This is the bone inside a robot's fingertip, made 600 times a year. Datum: the finger's middle joint, z to the tip, y to the back. It turns through 80 degrees on a 2 mm pin held in the first segment, whose cheeks are 8.6 mm apart. A link, 3.04 mm thick with 5.2 mm eyes, pushes it with up to 40 N on a second 2 mm pin at y 5, z -3.5, which is to be held here. A soft cover, about 22 mm wide and ending at z 41, slides over it. One 2.2 mm tapping screw from each side holds the cover at y 1.7, z 22.5; the screws are 6.5 mm long, with their heads 7 mm from the middle. The fingertip presses with about 4 N.

Forces are low: 40 N on the link pin gives 40 / (2 x 4.4) = 4.5 MPa in its two walls. Solid printed ABS is enough, laid on its side so that the finger's length runs along the layers.

Near the joint the bone is 8 mm wide, 0.3 clear of each cheek, with a 3.6 mm slot for the link. The joint's hole is reamed to 2.03 mm and runs on its pin; the link pin's is 1.98 and holds it.

From z 9 it widens to 10.4 mm and is 10 mm deep, to give the cover a broad core that doesn't twist. It stops at z 31, so 10 mm of soft tip remains ahead. One pilot hole runs right across. Each screw ends 0.5 mm short of the middle, so the two never meet.

CAD program (build123d, mm):

```python
"""Tip segment."""

from build123d import *

TIGHT = 0.02  # on the diameter of a reamed or bored press fit
TAP_PILOT = 1.85
FAR = 120  # a cut that runs right out of a piece
LINK_B = (5, -3.5)
CORE_W = 8
SLOT_W = 3.6
BONE_END_D = 7.2
PIN_D, PIN_RUN, LOBE_D = 2, 2.03, 5.2
PIN_HOLE = PIN_D - TIGHT
TIP_SCREW = (1.7, 22.5)
TIP_BONE, TIP_BONE_W, TIP_NECK = (-4, 6, 31), 10.4, 9  # front, back, length
CUT = Mode.SUBTRACT


def start_plane(axis, a, b):
    return {"x": Plane.YZ.offset(min(a, b)), "y": Plane.XZ.offset(-max(a, b)), "z": Plane.XY.offset(min(a, b))}[axis]


def pull(sketch, axis, a, b, mode):
    extrude(sketch, amount=abs(b - a), dir=start_plane(axis, a, b).z_dir, mode=mode)


def boss(axis, d, a, b, at=((0, 0),), mode=Mode.ADD):
    """Cylinders along the axis from a to b."""
    with BuildSketch(start_plane(axis, a, b)) as s:
        with Locations(*at):
            Circle(d / 2)
    pull(s.sketch, axis, a, b, mode)


def bore(axis, d, a, b, at=((0, 0),)):
    boss(axis, d, a, b, at, CUT)


def prism(axis, points, a, b, r=0, mode=Mode.ADD):
    with BuildSketch(start_plane(axis, a, b)) as s:
        Polygon(*points, align=None)
        if r:
            fillet(s.vertices(), r)
    pull(s.sketch, axis, a, b, mode)


def block(x, y, z, r=0, mode=Mode.ADD):
    prism("z", [(x[0], y[0]), (x[1], y[0]), (x[1], y[1]), (x[0], y[1])], *z, r, mode)


def bar(axis, p, q, d, a, b, mode=Mode.ADD):
    """A round-ended bar from p to q."""
    with BuildSketch(start_plane(axis, a, b)) as s:
        SlotCenterPoint(((p[0] + q[0]) / 2, (p[1] + q[1]) / 2), q, d)
    pull(s.sketch, axis, a, b, mode)


def both(half):
    return -half, half


(front, back, length), half = TIP_BONE, CORE_W / 2
with BuildPart() as p:
    prism("x", [(-BONE_END_D / 2, 0), (LINK_B[0], LINK_B[1]), (back, 0), (back, length), (front, length), (front, 5)], -half, half)
    boss("x", BONE_END_D, -half, half)
    bar("x", (0, 0), LINK_B, LOBE_D, -half, half)
    prism("x", [(-FAR, -FAR), (FAR, -FAR), (FAR, 1.5), (-FAR, 1.5)], *both(SLOT_W / 2), mode=CUT)
    block(both(TIP_BONE_W / 2), (front, back), (TIP_NECK, length))
    bore("x", PIN_RUN, -half, half)
    bore("x", PIN_HOLE, -half, half, [LINK_B])
    bore("x", TAP_PILOT, *both(TIP_BONE_W / 2), [TIP_SCREW])

result = p.part
```
